The fan of a flat robot vacuum cleaner stands on an upright motor. Design its rotor.

Heights are from the motor's front face, upward.

- Shaft: 2 mm, knurled, tip at 6.5. The motor gives 2 mN m at 10,600 rpm and turns clockwise seen from above.
- The motor's mount is 28.4 in diameter and ends at 2.0. Two motor screws stand on it, 8.5 either side of the axis; their 4 mm heads end at 3.6.
- Air enters from above through an eye of 46 diameter, under a guard whose underside is at 8.5.
- The cover's underside is flat at 2.5 from the eye out to radius 30.5. It then slopes down to radius 37.5 at -8, where a spiral housing takes the air.
- Three mount screws with 4.2 mm heads stand at radius 34, and a driver must reach them past the rotor.
- It needs as much suction as this motor and space allow.
- Fine dust passes. It must run smoothly and go on without a gauge.
- 100,000 a year.

Suction rises with the square of tip speed, so the diameter comes first. The screw heads begin at radius 31.9; 60 mm leaves the driver 1.9 mm. The tips run at 33 m/s.

There is no height for a flat wheel above the mount. The rotor is therefore a bell of 15.4 mm inner radius that fits over the mount, with its 1.4 mm back plate round the bell's foot at -3.4. Fifteen blades curve back from the turn and stand 3.4 mm high, which leaves 1.1 mm under the cover. Their height sets the motor's load, estimated at about its 2 mN m and still to be measured. Open blades need no second disc and pull straight out of the mould.

PP is light: ρu² = 905 × 33.3² is only 1 MPa. A gate on the axis fills it evenly, for balance.

The 1.97 mm bore is blind, and its floor at 6.5 meets the shaft's tip and sets the height. The crown ends at 7.6, 0.9 mm under the guard.

CAD program (build123d, mm):

```python
"""Impeller. Open blades stand on a full back plate and run close under the cover. The shaft stops on the floor of the bore.

z = 0 is the floor that the robot stands on; the motor's front face is at z = 42."""

from math import copysign, cos, radians, sin, tan
from build123d import *

INNER_WALL = 2
RIB_DRAFT = 0.6
LEAD_IN = 0.3
KNURL_GRIP = 0.03
MOTOR_SHAFT_D = 2
MOTOR_SHAFT = 6.5
FAN_MOTOR_Z = 42
IMPELLER_D, IMPELLER_Z, IMPELLER_WALL, BELL_R, BLADES, BLADE_SWEEP = 60, 38.6, 1.4, 15.4, 15, 38
BLADE_H = 3.4


def polar(r, angle):
    return r * cos(radians(angle)), r * sin(radians(angle))


def section(points, plane=Plane.XZ):
    with BuildSketch(plane) as outline:
        with BuildLine():
            Polyline(*points, close=True)
        make_face()
    return outline.sketch


def drafted(outline, z0, z1, angle=RIB_DRAFT):
    """The outline at height z0, drawn to z1 and narrowing on its way."""
    with BuildPart() as body:
        extrude(Pos(0, 0, z0) * outline, z1 - z0, dir=(0, 0, 1))
        if angle:
            sides = [f for f in body.faces() if abs(f.normal_at().Z) < 0.5]
            draft(sides, Plane((0, 0, z0), z_dir=(0, 0, z1 - z0)), angle)
    return body.part


def pad(outline, z0, z1, angle=RIB_DRAFT):
    add(drafted(outline, z0, z1, angle))


def turned(points, mode=Mode.ADD):
    """A profile of radii and heights, revolved about z."""
    add(revolve(section(points), Axis.Z, mode=Mode.PRIVATE), mode=mode)


def bore(d, z0, z1, angle=0, lead=0):
    """A cored hole from its mouth at z0, with a lead-in."""
    mouth = [(d / 2 + lead, z0), (d / 2, z0 + copysign(lead, z1 - z0))] if lead else [(d / 2, z0)]
    turned([(0, z0), *mouth, (d / 2 - abs(z1 - z0) * tan(radians(angle)), z1), (0, z1)], Mode.SUBTRACT)


def blade_outline():
    """A blade that curves back against the clockwise turn."""
    root, tip = BELL_R + IMPELLER_WALL / 2, IMPELLER_D / 2 + 1
    with BuildSketch() as outline:
        with BuildLine() as camber:
            ThreePointArc(polar(root, 0), polar((root + tip) / 2, 0.62 * BLADE_SWEEP), polar(tip, BLADE_SWEEP))
        SlotArc(camber.edges()[0], IMPELLER_WALL)
    return outline.sketch


r, plate, dome, end = IMPELLER_D / 2, IMPELLER_Z + IMPELLER_WALL, FAN_MOTOR_Z + 4.4, FAN_MOTOR_Z + MOTOR_SHAFT
bell, hub, tips = BELL_R + IMPELLER_WALL, FAN_MOTOR_Z + INNER_WALL + 0.3, plate + BLADE_H
with BuildPart() as impeller:
    with PolarLocations(0, BLADES):
        pad(blade_outline(), plate, tips)
    turned([(BELL_R + 0.4, plate), (r, plate), (r - 0.1, tips), (BELL_R + 0.4, tips)], Mode.INTERSECT)
    turned([(0, hub), (2.6, hub), (2.6, dome), (BELL_R - 3, dome), (BELL_R - 0.2, dome - 2.4), (BELL_R, IMPELLER_Z), (r, IMPELLER_Z), (r, plate), (bell, plate), (bell - 0.2, dome - 1.8),
            (BELL_R - 2.4, dome + IMPELLER_WALL), (3, dome + IMPELLER_WALL), (2.2, end + 1.1), (0, end + 1.1)])
    bore(MOTOR_SHAFT_D - KNURL_GRIP, hub, end, lead=LEAD_IN)

result = impeller.part
```
